- Bending link of a welding robot's wrist. Datum: where the bend axis (y) crosses the tool axis (x); mm.
- Reducer output at y 27: 62 register, eight M4 threads on a 46 circle, 4 mm dowel. The reducer's standing case, 74 across, reaches y 30; its screw heads, on an 84 circle, reach y 35.
- Nose casting at x 140: M4 threads at (y 7, z ±38) and (−30.5, ±23.5), a round 4 mm pin at (−13, 36), and at (−13, −36) a diamond pin with its 4 mm head in the nose and its 3 mm shank in the link.
- Tool motor: 38 across, centred on y 42, from the nose back to x 64.
- Torch hose: 20 across, enters the nose on the tool axis in a 40 mm bush and swings past the link. Keep y below 12 free up to x 90.
- Forearm's prong: end radius 55, face at y 37.
- The motor's 4 mm lead bundle arrives along the bend axis, in a tube whose collar, 30 across and 4.8 thick, sits under the reducer's output.
- Covers: one over the motor, on y 44, with M3 screws at (x 112, z ±25); a 1.5 mm lid over the leads, on the inner side, with M3 button heads at x −14 and 76.
- Load: 118 N sideways at x 300; 56 N m drive torque.
- Spatter. 1,000 a year; no in-house heat treatment.

The link hangs from one side, so it is an offset beam between reducer and nose, with hose and motor on either side of it. It is sand cast solid in A356, comes in T6 from the foundry and is milled from four sides. The mass sits far out on the arm, which rules out iron.

The inner side is milled at y 14, 4 mm clear of a hose on the axis. Button heads on the lid would reach y 10.85, 1.15 mm into the hose's room and 0.85 mm from a hose on the axis. The lid's designer is therefore asked to countersink its two holes, 90° and 6.8 mm across, for countersunk M3 × 6 screws in place of the brief's button heads; then nothing stands out beyond y 12.5, which leaves 2.5 mm to that hose. These heads reach 0.4 mm through the lid, so the link's two lid threads have 90° countersinks 4 mm across. Under the prong's face the link stays at or below y 33, which leaves 4 mm. The reducer comes closer: its case runs 1.5 mm from the hub's face at y 28.5, and its screw heads 3 mm from the cast face at y 32.

The motor lies in a pocket whose floor is 8 mm thick, 7 mm where the hose's bore passes under it, and only 2 mm over the end of the hose bush. Beside the hub the section is only 50 × 14.5 mm, less the wire channel. There, 118 N at 262 mm plus the wrist's own weight makes roughly 36 N m, or about 23 MPa. The drive torque of 56 N m bends the section the stiff way and adds about 9 MPa at its edges. That is about 33 MPa in all, a fifth of the 165 MPa at which A356-T6 yields.

The reducer screws go in from the inner side, with 8 mm of metal under their heads. An 8 mm wide channel in that side leads the wires from the bend axis into the pocket. The bulkhead at the nose holds the hose bush, the four screws and the two pins.

CAD program (build123d, mm):

```python
"""Wrist body."""

import math
from collections import namedtuple
from functools import cache
from build123d import *

WAYS = {"+X": Vector(1, 0, 0), "-X": Vector(-1, 0, 0), "+Y": Vector(0, 1, 0), "-Y": Vector(0, -1, 0), "+Z": Vector(0, 0, 1), "-Z": Vector(0, 0, -1)}
PITCH = {3: 0.5, 4: 0.7, 5: 0.8, 6: 1, 8: 1.25, 10: 1.5, 16: 2}  # ISO 261 coarse threads
CLEAR = {3: 3.4, 4: 4.5, 5: 5.5, 6: 6.6, 8: 9, 10: 11, 16: 18}  # ISO 273 clearance holes
Flat = namedtuple("Flat", "up at w h stock r", defaults=[25])  # a milled face or pocket; at is the middle of its floor
Seat = namedtuple("Seat", "up at d stock cored fit lead", defaults=[0, False, 0])  # a round recess; at is the middle of its floor, lead the depth of its lead-in
Spots = namedtuple("Spots", "up points d stock")  # spot faces and counterbores; the points lie on their floors
Holes = namedtuple("Holes", "up points d depth through reamed", defaults=[True, False])  # the points lie in their mouths
Taps = namedtuple("Taps", "up points d depth through fine", defaults=[False, 0])
Sinks = namedtuple("Sinks", "up points d")  # 90 degree countersinks; the points lie in their mouths
Servo = namedtuple("Servo", "side length flange spigot pcd screw shaft reach key watts grams")
Wave = namedtuple("Wave", "od flange pcd screw body depth out_z in_z bore shaft out_d out_pcd out_screw in_d in_pcd in_screw rated grams")


def facing(at, up):
    """The plane through at that looks along up."""
    return Plane(origin=at, x_dir=(0, 1, 0) if "X" in up else (1, 0, 0), z_dir=WAYS[up])


def ring(at, up, pcd, count, start=0.5):
    """A bolt circle; start is the first hole's place, in pitches."""
    turns = [2 * math.pi * (k + start) / count for k in range(count)]
    return [tuple(facing(at, up).from_local_coords((pcd / 2 * math.cos(t), pcd / 2 * math.sin(t)))) for t in turns]


def lifted(feature, by):
    """A feature's points, moved out of the piece."""
    return [tuple(Vector(p) + WAYS[feature.up] * by) for p in feature.points]


def oblong(x0, x1, y0, y1, r):
    """The corners of a rounded rectangle."""
    return [(x0, y0, r), (x1, y0, r), (x1, y1, r), (x0, y1, r)]


def doweled(at, up, pcd, turn, d=6):
    """The reamed hole for the dowel that clocks a flange; turn is its place on the bolt circle, in turns."""
    return Holes(up, ring(at, up, pcd, 1, turn), d, DOWELS[d] / 2 + 0.5, False, True)


def zero_mark(up, at, w, h, depth=1.5):
    """A milled notch. It lines up with one on the forearm's prong when the bend axis stands at zero."""
    return Flat(up, tuple(Vector(at) - WAYS[up] * depth), w, h, depth, MARK_W / 2)


DRAFT = 1.5  # castings
LEAD_SLOPE = math.tan(math.radians(30))  # lead-ins for spigots, bearings, seals and O-rings
DOWELS = {4: 12, 6: 16, 12: 28}  # ISO 2338: diameter and length
DIAMOND_SHANKS = {4: (3, 5.5), 6: (6, 8.5)}  # for each head, diameter and length of the shank; the small pins sit in through holes, and their heads are shoulders
SMALL_SHANK_D, SMALL_SHANK_L = DIAMOND_SHANKS[4]
MARK_W = 3  # zero notches
TURN_SERVO = Servo(38, 76, 4, 0, 0, 3, 6, 8, 0, 100, 400)  # round, with a planetary head
BEND_GEAR = Wave(95, 8, 84, 3, 74, 25.5, 19, 31.5, 21, 26, 62, 46, 4, 34, 27.5, 3, 25, 1330)
TURN_MODULE, TURN_TEETH, TURN_PINION_TEETH = 1, 63, 21
TIP_Y = 37
BEND_SEAT = 46
BEND_MARK = (44, 26)  # x and z from the bend axis
WRIST_IN, WRIST_HUB, WRIST_RIM, WRIST_HUB_R = 14, BEND_SEAT - BEND_GEAR.out_z, 44, 35  # its inner side, the face on the reducer, the cover's seat, the hub's radius
TURN_Y = TURN_MODULE * (TURN_TEETH + TURN_PINION_TEETH) / 2
TROUGH_X = 57
BULKHEAD_X = 130
NOSE_X = 140
NOSE_R = 44
LOBE_R = 26
TUBE_Y = 22
TUBE_COLLAR = 30
BUSH_D = 40
CHANNEL_W = 8
CHANNEL_L = 70
WRIST_GRIP = 8
WRIST_TAPS = Taps("-Y", ring((0, WRIST_HUB, 0), "-Y", BEND_GEAR.out_pcd, 8), BEND_GEAR.out_screw, 10)
WRIST_DOWEL = doweled((0, WRIST_HUB, 0), "+Y", BEND_GEAR.out_pcd, 0.5, 4)
CHANNEL_TAPS = Taps("-Y", [(x, WRIST_IN, 0) for x in (-14, CHANNEL_L + 6)], 3, 5.5)
NOSE_TAPS = Taps("-X", [(NOSE_X, y, side * z) for y, z in ((7, 38), (-30.5, 23.5)) for side in (1, -1)], 4, 10)
NOSE_DOWELS = [(NOSE_X, -13, z) for z in (36, -36)]
WRIST_COVER_TAPS = Taps("+Y", [(x, WRIST_RIM, z) for x, z in ((112, 25), (112, -25))], 3, 7)
WRIST_CUTS = {
    "inner side": Flat("-Y", (25, WRIST_IN, 0), 140, 90, 4, 10),
    "wire channel": Flat("-Y", (CHANNEL_L / 2, TUBE_Y, 0), CHANNEL_L, CHANNEL_W, TUBE_Y - WRIST_IN, CHANNEL_W / 2),
    "wire passage": Flat("-Y", (CHANNEL_L - 12, 29, 0), 24, CHANNEL_W, 7, CHANNEL_W / 2),
    "lid threads": CHANNEL_TAPS,
    "lid countersinks": Sinks("-Y", CHANNEL_TAPS.points, 4),  # the countersunk heads reach 0.4 through the lid
    "counterbores": Spots("-Y", lifted(WRIST_TAPS, WRIST_GRIP), 8, 6),
    "hub face": Seat("+Y", (0, WRIST_HUB + 1.5, 0), 80, 5),
    "clearance to the forearm": Seat("+Y", (0, TIP_Y - 4, 0), 2 * TROUGH_X, 15, 100),
    "bend output seat": Seat("+Y", (0, WRIST_HUB, 0), BEND_GEAR.out_d, 1.5, 0, True, 0.4),
    "wire tube seat": Seat("+Y", (0, TUBE_Y, 0), TUBE_COLLAR, WRIST_HUB - TUBE_Y, 0, True),
    "wire hole": Holes("+Y", [(0, TUBE_Y, 0)], 16, 12),
    "hub screw holes": Holes("+Y", WRIST_TAPS.points, CLEAR[4], 16),
    "hub dowel hole": WRIST_DOWEL,
    "zero mark": zero_mark("+Y", (BEND_MARK[0], WRIST_HUB + 5, BEND_MARK[1] - 4), MARK_W, 14, 2),
    "cover seat": Flat("+Y", (88, WRIST_RIM, 0), 80, 80, 4, 5),
    "motor room": Flat("+Y", (94, 22, 0), 68, 42, WRIST_RIM - 22, 5),
    "cover threads": WRIST_COVER_TAPS,
    "nose face": Flat("+X", (NOSE_X, -15, 0), 200, 110, 5),
    "bush seat": Seat("+X", (BULKHEAD_X - 4, 0, 0), BUSH_D, 14, 0, True, 0.5),
    "hose relief": Seat("+X", (92, 0, 0), 30, BULKHEAD_X - 4 - 92),
    "motor passage": Seat("+X", (BULKHEAD_X - 8, TURN_Y, 0), TURN_SERVO.side + 1, 18, lead=0.5),
    "nose screw holes": Holes("+X", NOSE_TAPS.points, CLEAR[4], 12),
    "dowel hole": Holes("+X", NOSE_DOWELS[:1], 4, 12, True, True),
    "diamond pin hole": Holes("+X", NOSE_DOWELS[1:], SMALL_SHANK_D, 12, True, True),
    "nose screw seats": Spots("-X", lifted(NOSE_TAPS, WRIST_GRIP), 14, 4),
}


def arcs(corners):
    """Each corner (x, y, radius) of an outline as start, middle, end and centre of its arc, and the sense of its turn."""
    out = []
    for before, (x, y, r), after in zip(corners[-1:] + corners[:-1], corners, corners[1:] + corners[:1]):
        p = Vector(x, y)
        a, b = (Vector(*before[:2]) - p).normalized(), (Vector(*after[:2]) - p).normalized()
        if not r:
            out.append((p, p, p, p, 0))
            continue
        half, inward = math.acos(a.dot(b)) / 2, (a + b).normalized()
        centre = p + inward * (r / math.sin(half))
        out.append((p + a * (r / math.tan(half)), centre - inward * r, p + b * (r / math.tan(half)), centre, 1 if b.cross(a).Z > 0 else -1))
    return out


def outline(corners, plane=Plane.XY):
    """A sketch of straight lines with rounded corners."""
    clockwise = sum(a[0] * b[1] - a[1] * b[0] for a, b in zip(corners, corners[1:] + corners[:1])) < 0
    rounds, edges = arcs(corners[::-1] if clockwise else corners), []
    for (start, middle, end, _, turn), following in zip(rounds, rounds[1:] + rounds[:1]):
        if turn:
            edges.append(Edge.make_three_point_arc(start, middle, end))
        if (following[0] - end).length > 1e-5:
            edges.append(Edge.make_line(end, following[0]))
    return plane * Face(Wire(edges))


def prism(corners, plane, height):
    return Solid.extrude(outline(corners, plane), plane.z_dir * height)


def rod(d, z0, z1, plane=Plane.XY):
    return Solid.make_cylinder(d / 2, z1 - z0, plane.offset(z0))


def turned(profile, plane=Plane.XY):
    """A profile of (radius, z) or (radius, z, fillet), revolved about the plane's normal."""
    corners = [(*p, 0)[:3] for p in profile]
    return Solid.revolve(outline(corners, Plane(plane.origin, plane.x_dir, -plane.y_dir)), 360, Axis(plane.origin, plane.z_dir))


def mound(corners, plane, height, edge=0, draft=DRAFT):
    """An outline drawn up from the plane with draft, its top edge rounded."""
    solid = Solid.extrude_taper(outline(corners) if isinstance(corners, list) else corners, (0, 0, abs(height)), draft)
    if edge:
        solid = solid.fillet(edge, solid.faces().sort_by(Axis.Z)[-1].edges())
    return (solid if height > 0 else solid.mirror(Plane.XY)).transform_shape(plane.reverse_transform)


def slab(corners, plane, below, above, edge=0):
    """A cast body with its parting in the plane and draft to both sides."""
    return mound(corners, plane, above, edge) + mound(corners, plane, below, edge)


def tap_drill(taps):
    """Diameter and depth of the hole under a thread."""
    pitch = taps.fine or PITCH[taps.d]
    return round(taps.d - pitch + 0.01, 1), taps.depth + 2 * pitch


def cutters(cut):
    """What a machined feature takes away."""
    if isinstance(cut, Flat):
        return [prism(oblong(-cut.w / 2, cut.w / 2, -cut.h / 2, cut.h / 2, cut.r), facing(cut.at, cut.up), cut.stock)]
    r = cut.d / 2
    if isinstance(cut, Seat):
        mouth = [(r, cut.stock - cut.lead), (r + cut.lead * LEAD_SLOPE, cut.stock)] if cut.lead else [(r, cut.stock)]
        return [turned([(0, 0), (r, 0), *mouth, (0, cut.stock)], facing(cut.at, cut.up))]
    if isinstance(cut, Spots):
        return [rod(cut.d, 0, cut.stock, facing(p, cut.up)) for p in cut.points]
    if isinstance(cut, Sinks):
        return [turned([(0, -r), (r, 0), (0, 0)], facing(p, cut.up)) for p in cut.points]
    if cut.through:
        return [rod(cut.d, -cut.depth, 0, facing(p, cut.up)) for p in cut.points]
    if isinstance(cut, Holes) and not cut.reamed:
        return [turned([(0, 0), (r, 0), (r, -cut.depth), (0, -cut.depth - 0.18 * cut.d)], facing(p, cut.up)) for p in cut.points]
    core, deep = tap_drill(cut) if isinstance(cut, Taps) else (cut.d - 0.2, cut.depth + 1)
    profile = [(0, 0), (r, 0), (r, -cut.depth), (core / 2, -cut.depth), (core / 2, -deep), (0, -deep - 0.18 * core)]
    return [turned(profile, facing(p, cut.up)) for p in cut.points]


def nose_outline():
    """Round the hose bore, with a lobe over the tool motor."""
    sine = (NOSE_R - LOBE_R) / TURN_Y
    cosine = math.sqrt(1 - sine ** 2)
    a, b = (NOSE_R * sine, NOSE_R * cosine), (TURN_Y + LOBE_R * sine, LOBE_R * cosine)
    c, d = (b[0], -b[1]), (a[0], -a[1])
    return Face(Wire([Edge.make_three_point_arc(a, (-NOSE_R, 0), d), Edge.make_line(d, c), Edge.make_three_point_arc(c, (TURN_Y + LOBE_R, 0), b), Edge.make_line(b, a)]))


@cache
def wrist_skin():
    plan = [(-45, 11, 0), (BULKHEAD_X - 1, 11, 4), (BULKHEAD_X - 1, -50, 0), (NOSE_X + 4, -50, 0), (NOSE_X + 4, 75, 0), (BULKHEAD_X - 1, 75, 0),
            (BULKHEAD_X - 1, WRIST_RIM + 3, 0), (TROUGH_X - 1, WRIST_RIM + 3, 0), (TROUGH_X - 1, WRIST_HUB + 5, 3), (-45, WRIST_HUB + 5, 0)]
    with BuildPart() as skin:
        add(rod(2 * WRIST_HUB_R, 0, 60, facing((0, 0, 0), "+Y")))
        add(prism([(0, -25, 0), (TROUGH_X, -25, 40), (100, -30, 40), (NOSE_X, -30, 0), (NOSE_X, 30, 0), (100, 30, 40), (TROUGH_X, 25, 40), (0, 25, 0)], Plane.XZ, -WRIST_RIM - 3))
        add(Solid.extrude(facing((BULKHEAD_X - 6, 0, 0), "+X") * nose_outline(), (25, 0, 0)) & slab(oblong(BULKHEAD_X - 1, 160, -60, 80, 0), Plane.XY, -50, 50))
        add(slab(plan, Plane.XY, -50, 50), mode=Mode.INTERSECT)
    return skin.part


with BuildPart() as wrist:
    add(wrist_skin())
    for cut in WRIST_CUTS.values():
        add(cutters(cut), mode=Mode.SUBTRACT)

result = wrist.part
```
